- The moving rod of a small screw actuator that closes a robot finger; 4,000 a year.
- Datum: front face of the actuator's case, with the rod retracted. Depths run backwards along the axis.
- Travel: 10 mm outwards, with 0.3 mm spare at each end, where the rod itself must stop against metal.
- Front cap: depth 0 to 4; its guide is a 5 mm hole with two flats 4 mm apart. Behind it the bore is 5 mm.
- Gearbox face: depth 19.5.
- Lead screw: steel, trapezoidal 2.5 × 0.55, from depth 3.4 to 19.4. It turns, and the rod must not.
- Finger's eye piece: M3 stud, 3.5 mm long, shouldered on the rod 1.3 mm in front of the case.
- Position wiper: carrier 1.94 mm long, at depth 15.2 to 17.2, seated 2 mm from the axis, square to the guide's flats.
- Load: 119 N rated, 264 N at most, pushing. Greased.

This rod is nut, slide and end stop in one, so it needs a metal that runs well on a greased steel screw. I choose nickel silver, turned, bored and tapped from both ends, then ground.

It is 4.94 mm across and 20.5 mm long. The last 6 mm are the nut: about 11 turns with 21 mm² of flank, loaded to 264 / 21 = 13 MPa. In front of it a plain 2.6 mm bore clears the screw, and the M3 thread for the eye piece is 4.3 mm deep.

Two flats, 3.94 mm apart, keep the rod from turning. They run 15.6 mm back, and their ends meet the cap 0.3 mm past full stroke. Going in, the tail meets the gearbox 0.3 mm past its rest. A notch 2 mm long seats the wiper, which reaches neither stop.

The flats leave only 0.47 mm beside the M3 thread. The section there is still 10 mm², so 264 N is 26 MPa.

CAD program (CadQuery, mm):

```python
"""Push rod. z = 0 is its front end, 1.3 in front of the case's face when retracted; the rod runs back from there to negative z."""

import cadquery as cq

STROKE = 10
OVERTRAVEL = 0.3
ROD_D, ROD_FLATS, ROD_PLAY, ROD_OUT, ROD_THREAD, ROD_THREAD_DEEP = 5, 4, 0.03, 1.3, 3, 4.3
CAP_END = 4
GEARBOX = (19.5, 32.5)
SCREW_D = 2.5
NUT_LENGTH = 6
ROD_BORE = 2.6
WIPER, WIPER_SEAT = (15.2, 17.2), 2  # its wiper sits in a notch of the rod, 0.9 short of the cap at the stop

ROD_LENGTH = ROD_OUT + GEARBOX[0] - OVERTRAVEL  # going in, the rod stops on the gearbox's face
FLATS_LENGTH = ROD_OUT + CAP_END + STROKE + OVERTRAVEL  # going out, the ends of its flats stop on the cap

flats = (
    cq.Workplane("XY")
    .rarray(ROD_FLATS - 2 * ROD_PLAY + ROD_D, 1, 2, 1)
    .rect(ROD_D, ROD_D)
    .extrude(-FLATS_LENGTH)
)
notch = (
    cq.Workplane("XY", origin=(0, (WIPER_SEAT + ROD_D) / 2, -ROD_OUT - WIPER[0]))
    .rect(2 * ROD_D, ROD_D - WIPER_SEAT)
    .extrude(WIPER[0] - WIPER[1])
)

rod = (
    cq.Workplane("XY")
    .circle(ROD_D / 2 - ROD_PLAY)
    .extrude(-ROD_LENGTH)
    .edges("%CIRCLE")
    .chamfer(0.3)
    .cut(flats)
    .cut(notch)
    .faces(">Z")
    .workplane(origin=(0, 0, 0))
    .cboreHole(SCREW_D, ROD_BORE, ROD_LENGTH - NUT_LENGTH)
    .faces(">Z")
    .workplane(origin=(0, 0, 0))
    .hole(ROD_THREAD, ROD_THREAD_DEEP)
)

result = rod
```
